Between a folding drone arm and the plate beside it there is a gap of 0.5 mm. This part fills the gap, so that the arm turns smoothly and by hand at 0.1 to 0.3 N m while a screw clamps the stack.
- Three things pass through it. Measured from the craft's centre line and the pivot axis, y to the tail, they are a 4.96 mm pivot sleeve at (27.5, 0), a 3.1 mm spigot at (16.7, −7.5) and a 3.96 mm lock screw at (21.3, −16).
- It must not turn with the arm, which folds only once the lock screw has been drawn out of it and of this part.
- It must support the arm's root around all three, and serve either side of the craft.
- Nothing may show past the plate, whose edge runs 6.9 mm from the pivot axis at its nearest.
- Dust and damp; no lubricant.
- 1,200 a year.

Dry sliding at low friction points to acetal, and a flat 0.5 mm piece is quickest to laser-cut from film. No tool is needed, and all the holes come in the same cut.

A plain washer round the sleeve would be free to turn with the arm, and would leave the rest of the root unsupported. So one shaped piece covers the sleeve, spigot and lock screw together. While the arm folds the lock screw is out, and the holes on the sleeve and the spigot, 13.1 mm apart, stop the shim from turning.

Each hole is 0.2 mm over its nominal bore or spigot: 5.2, 3.3 and 4.2 mm. The shim therefore never carries the arm's side load, which belongs to the metal pins.

The outline passes 6.2 mm from the pivot axis at its nearest, inside the plate's edge, and leaves a ring at least 3.5 mm wide round the sleeve. It is flat and has no marked face, so it turns over for the other side.

CAD program (CadQuery, mm):

```python
"""Thrust shim."""

import cadquery as cq

SHIM_T = 0.5
M3_CLEAR = 3.2
PIVOT = (27.5, 0)
LOCK = (21.3, -16)
POST = (16.7, -7.5)
PIVOT_BORE = 5
LOCK_BORE = 4
SPIGOT_D = M3_CLEAR - 0.1
SHIM = [(35.2, 2.5, 3), (27.9, 11.2, 3), (12.3, -4.7, 4), (12.3, -19.5, 3), (19.5, -26, 2), (27.4, -20.3, 3), (28.3, -14.3, 5)]
SHIM_PLAY = 0.2


def plate(corners, thickness):
    """A polygonal plate with a radius at each corner."""
    body = cq.Workplane("XY").polyline([c[:2] for c in corners]).close().extrude(thickness)
    for x, y, r in corners:
        corner = cq.selectors.NearestToPointSelector((x, y, thickness / 2))
        body = body.edges("|Z").edges(corner).fillet(r)
    return body


post_d = SPIGOT_D

result = plate(SHIM, SHIM_T)
for place, d in ((PIVOT, PIVOT_BORE), (POST, post_d), (LOCK, LOCK_BORE)):
    bore = cq.Workplane("XY").center(*place).circle((d + SHIM_PLAY) / 2).extrude(SHIM_T)
    result = result.cut(bore)
```
